Two spring catches hold a gas tank in a drone. The part is the body of one: it guides the bolt and takes its load.

Datum: the mounting face, on the line through two M3 nuts at ±14 mm. x points away from the tank, z outward.

- The tank's strap passes at x = -19; its outer face rests at z = 37, under the bolt.
- Bolt: 21.5 wide, 7.8 thick, underside at z = 37. It reaches from x = -23 to 7.5 when shut, and moves 7.5 away from the tank to open.
- A spring behind the bolt pushes it shut and needs a wall to bear on. A 3 mm cross pin, 30 long, at x = -8 and mid-thickness of the bolt, retains it.
- A thumb knob 11.5 wide stands on the bolt, from x = -8 to 0 when shut, and must be reachable.
- Load: 95 N outward on the bolt.
- The part stands in a 37 mm square opening.
- Outdoors; 200 a year.

The bolt's channel is closed above and below, so a mould would need slides from the side. Sintered nylon makes it in one piece at 200 a year, and nylon slides well enough on nylon for a bolt moved by thumb.

The block is 36 mm square, 0.5 mm clear of its opening on each side, and 48 mm tall. The channel is 22 mm wide and runs to x = 15, where the open bolt stops and the spring finds a 3 mm wall.

Above the bolt lies a 3 mm roof, slotted 12 mm wide for the knob. The strap loads the bolt about 3 mm outside the block, so the bolt presses on the roof's edge toward the tank, on both sides of that slot. With 53 N on each side at a lever of 2.5 mm, spread over only about 4 mm because it acts at the roof's free end, the bending stress is about 22 MPa, half of the 45 MPa or so at which sintered nylon breaks.

Below the channel the block is hollow, with 2 mm walls, and only two bosses run down to the mounting face round the long M3 screws. The cross pin's hole is blind at one end, so the pin can't pass through.

CAD program (build123d, mm):

```python
"""Catch housing."""

from build123d import *

CLEAR = {3: 3.4, 4: 4.5, 5: 5.5}  # clearance holes
STRAP_LUG = (-197, -188)
MOUTH_Y = -160
CATCH = (36, 36, 48)
CATCH_SCREW = 14
CATCH_TRAVEL = 7.5
BOLT = (-23, 7.5, 21.5, 7.8)
BOLT_Z = MOUTH_Y - STRAP_LUG[0]
BOLT_PIN_X = -8
KNOB = (8, 11.5, 7)
UP = (Align.CENTER, Align.CENTER, Align.MIN)


def both(x, y):
    return [(x, y), (x, -y)]


def pin(place, d, start, end):
    """A round along the z of a place."""
    return place * Solid.make_cylinder(d / 2, end - start, Plane.XY.offset(start))


ALONG_Y = Rot(-90, 0, 0)
BOLT_END = BOLT[1] + CATCH_TRAVEL
BOLT_AXIS = BOLT_Z + BOLT[3] / 2

wide, high, long = CATCH
with BuildPart() as housing:
    with BuildSketch():
        RectangleRounded(wide, high, 3)
    extrude(amount=long)
    chamfer(housing.edges().group_by(Axis.Z)[-1], 1)
    with BuildSketch():  # hollow, with two screw bosses
        RectangleRounded(wide - 4, high - 4, 1)
        with Locations(*both(0, CATCH_SCREW + 2)):
            SlotOverall(11, 7, rotation=90, mode=Mode.SUBTRACT)
    extrude(amount=BOLT_Z - 2.5, mode=Mode.SUBTRACT)
    with Locations(*both(0, CATCH_SCREW)):
        Cylinder(CLEAR[3] / 2, long, align=UP, mode=Mode.SUBTRACT)
    for end, across, start, deep in ((BOLT_END, BOLT[2], BOLT_Z - 0.25, BOLT[3] + 0.45), (CATCH_TRAVEL + 0.5, KNOB[1], BOLT_Z, long)):
        with Locations((end, 0, start)):
            Box(wide, across + 0.5, deep, align=(Align.MAX, Align.CENTER, Align.MIN), mode=Mode.SUBTRACT)
    add(pin(Pos(BOLT_PIN_X, 0, BOLT_AXIS) * ALONG_Y, 3, -high / 2 + 3, high), mode=Mode.SUBTRACT)

result = housing.part
```
